The front length of a heavy robot's arm, between a similar tube behind and the wrist's roll reducer in front, 500 mm on. The rear face is the datum. The tube behind has a Ø140 recess, 8 mm deep, and twelve M16 threads on a 172 circle, in four groups of three, 19° apart, centred on the diagonals. A Ø10 dowel stands 12 mm proud at the top of the same circle. The reducer has a Ø295 flange, a Ø250 spigot 23 mm long and sixteen M10 screws on 276. Its Ø70 input tube reaches back to 412 mm, and its grease must stay in front of that end. The grease is renewed through an M10x1 nipple on top and a plugged M10x1 outlet below. The gauge that sets the roll axis's encoder is held in two Ø8 holes on the left, at 469 and 489 mm. A Ø50 shaft turns along the axis. The joint bears 10 kN m of bending at rest and 20 in starts. Cell builders want to fasten hoses on top. Quantity: 150 a year.

A tube with a wide flare is a foundry's shape: ductile iron, cast round a core, and turned at both ends. Between the rear joint and the flare the wall thins to about 13 mm, and to 12 under the screws' pockets.

The twelve screws must go in from the front side of a 36 mm flange, so four pockets are let into this tube in front of the flange, with room for a wrench. They cut the section to little more than a 132 mm square with a 108 mm bore. Counting only that, I = 132⁴/12 − π × 108⁴/64 = 18.6 million mm⁴, and 20 kN m gives 100 MPa at the corners, under half of the iron's yield. Bending takes at most 4 × 20 / (12 × 0.172) = 39 kN from the clamping force at a screw, against 130 kN of preload. That preload needs flat seats: a face left as cast, with 1° of draft, would stand 24 × tan 1° = 0.4 mm open under one side of a Ø24 head. So the casting carries 3 mm of stock there, and a Ø16 cutter, let in from the pocket's open side, mills it off square to the axis at the flange's 36 mm. Each head gets a hardened Ø28 washer.

The Ø250 seat is ground for the reducer. Behind it a wall with a Ø90 seat takes a lip seal that runs on the input tube. Two pads on top have M8 threads for hose clamps.

The part in CadQuery (millimetres):

```python
"""Forearm. z runs forward along the arm and counts from the elbow: the rear face is at z = 735. y is up and x to the left."""

import math
import cadquery as cq


def polar(radius, angle):
    return radius * math.cos(math.radians(angle)), radius * math.sin(math.radians(angle))


def spaced(count, start=0):
    return [start + 360 * k / count for k in range(count)]


def grouped(groups, count, step, start=0):
    """Angles of bolts that stand in evenly spaced groups."""
    return [a + step * (k - (count - 1) / 2) for a in spaced(groups, start) for k in range(count)]


LEAD_IN = 0.8
SLIP = 0.05
DOWEL_D, DOWEL_LENGTH, TAPER_PLUG_THREAD = 10, 24, 11
ZERO_D = 8  # each axis has holes that line up at one known angle, where a gauge pin sets its encoder

R_FLANGE, R_PILOT, R_PILOT_DEPTH = 295, 250, 24
R_CASE_CIRCLE = 276
R_SEAL_D = 90
FOREARM_JOINT = 735
FOREARM_FRONT = 1235
TUBE_BOLT_CLEAR = 17.5
TUBE_BOLTS = grouped(4, 3, 19, 45)
TUBE_CIRCLE = 172
TUBE_FLANGE = 36
TUBE_PILOT = 140
TUBE_WAIST_R = 54

FLARE_R = R_FLANGE / 2
SPIGOT_R = TUBE_PILOT / 2 - SLIP
FOREARM_PROFILE = [
    # rear spigot and outside
    (TUBE_WAIST_R, FOREARM_JOINT - 6), (SPIGOT_R - LEAD_IN, FOREARM_JOINT - 6), (SPIGOT_R, FOREARM_JOINT - 6 + LEAD_IN),
    (SPIGOT_R, FOREARM_JOINT), (101, FOREARM_JOINT), (91, 1135, 70), (FLARE_R, 1189, 20), (FLARE_R, FOREARM_FRONT),
    # seat for the reducer's spigot
    (R_PILOT / 2 + LEAD_IN, FOREARM_FRONT), (R_PILOT / 2, FOREARM_FRONT - LEAD_IN),
    (R_PILOT / 2, FOREARM_FRONT - R_PILOT_DEPTH), (108, FOREARM_FRONT - R_PILOT_DEPTH), (108, 1190, 8), (80, 1184),
    # seat for the shaft seal
    (R_SEAL_D / 2 + LEAD_IN, 1184), (R_SEAL_D / 2, 1184 - LEAD_IN), (R_SEAL_D / 2, 1172), (38, 1172),
    # inside
    (38, 1166), (70, 1166, 8), (78, 1120, 20), (83, 945, 30), (TUBE_WAIST_R, 888, 30),
]
POCKET_FLOOR, POCKET_LENGTH, POCKET_HALF, POCKET_CORNER = 66, 104, 50, 8
FOREARM_PADS = (955, 1060)
NIPPLE_Z = 1203


def rounded(points):
    """A closed outline in (x, z) through (x, y) or (x, y, corner radius); the first corner is sharp."""
    outline = cq.Workplane("XZ").moveTo(*points[0])
    for before, (x, y, *radius), after in zip(points, points[1:], points[2:] + points[:1]):
        if not radius:
            outline = outline.lineTo(x, y)
            continue
        r = radius[0]
        corner = cq.Vector(x, y)
        back = (cq.Vector(*before[:2]) - corner).normalized()
        ahead = (cq.Vector(*after[:2]) - corner).normalized()
        half = back.getAngle(ahead) / 2
        setback = r / math.tan(half)
        start, end = corner + back * setback, corner + ahead * setback
        crown = corner + (back + ahead).normalized() * (r / math.sin(half) - r)
        outline = outline.lineTo(start.x, start.y).threePointArc((crown.x, crown.y), (end.x, end.y))
    return outline.close()


def bolt_pocket(joint):
    """A pocket in front of the rear flange, for the bolt heads and an angled torque wrench."""
    start = joint + TUBE_FLANGE
    return (
        rounded([(POCKET_FLOOR, start), (125, start), (125, start + POCKET_LENGTH + 50), (POCKET_FLOOR, start + POCKET_LENGTH, 16)])
        .extrude(POCKET_HALF, both=True)
        .edges("|X").fillet(POCKET_CORNER)
    )


def nipple_hole(thread=8, d=5, depth=42):
    """M10x1 for a DIN 71412 nipple or a DIN 906 plug, and the grease way behind it."""
    mouth = cq.Workplane("XZ", origin=(0, FLARE_R + 1, NIPPLE_Z))
    return mouth.circle(10 / 2).extrude(thread + 1).union(mouth.circle(d / 2).extrude(depth + 1.5))


# pads for a dress pack
pads = (
    cq.Workplane("XZ", origin=(0, 84, 0))
    .pushPoints([(0, z) for z in FOREARM_PADS])
    .rect(60, 32).extrude(-16)
    .edges("|Y").fillet(6)
    .faces(">Y").edges().fillet(3)
)

tube = rounded(FOREARM_PROFILE).revolve(360, (0, 0), (0, 1)).union(pads)
pocket = bolt_pocket(FOREARM_JOINT)
for a in spaced(4, 45):
    tube = tube.cut(pocket.rotate((0, 0, 0), (0, 0, 1), a))

# rear flange: bolts and dowel
rear = cq.Workplane("XY", origin=(0, 0, FOREARM_JOINT))
tube_bolts = (
    rear.pushPoints([polar(TUBE_CIRCLE / 2, a) for a in TUBE_BOLTS])
    .circle(TUBE_BOLT_CLEAR / 2).extrude(TUBE_FLANGE + 1)
)
dowel = rear.pushPoints([(0, TUBE_CIRCLE / 2)]).circle(DOWEL_D / 2).extrude(DOWEL_LENGTH / 2 + 1)

# M10 for the reducer's case
case_bolts = (
    cq.Workplane("XY", origin=(0, 0, FOREARM_FRONT))
    .polarArray(R_CASE_CIRCLE / 2, 11.25, 360, 16)
    .circle(10 / 2).extrude(-24)
)

# M8 in the pads
pad_bolts = (
    cq.Workplane("XZ", origin=(0, 100, 0))
    .pushPoints([(x, z) for z in FOREARM_PADS for x in (-18, 18)])
    .circle(8 / 2).extrude(10)
)

# these hold the gauge whose pin drops into the wrist
zero_holes = (
    cq.Workplane("YZ", origin=(FLARE_R + 1, 0, 0))
    .pushPoints([(0, 1204), (0, 1224)])
    .circle(ZERO_D / 2).extrude(-13)
)

result = (
    tube.cut(tube_bolts)
    .cut(dowel)
    .cut(case_bolts)
    .cut(pad_bolts)
    .cut(nipple_hole())
    .cut(nipple_hole(TAPER_PLUG_THREAD).mirror("XZ"))
    .cut(zero_holes)
)
```
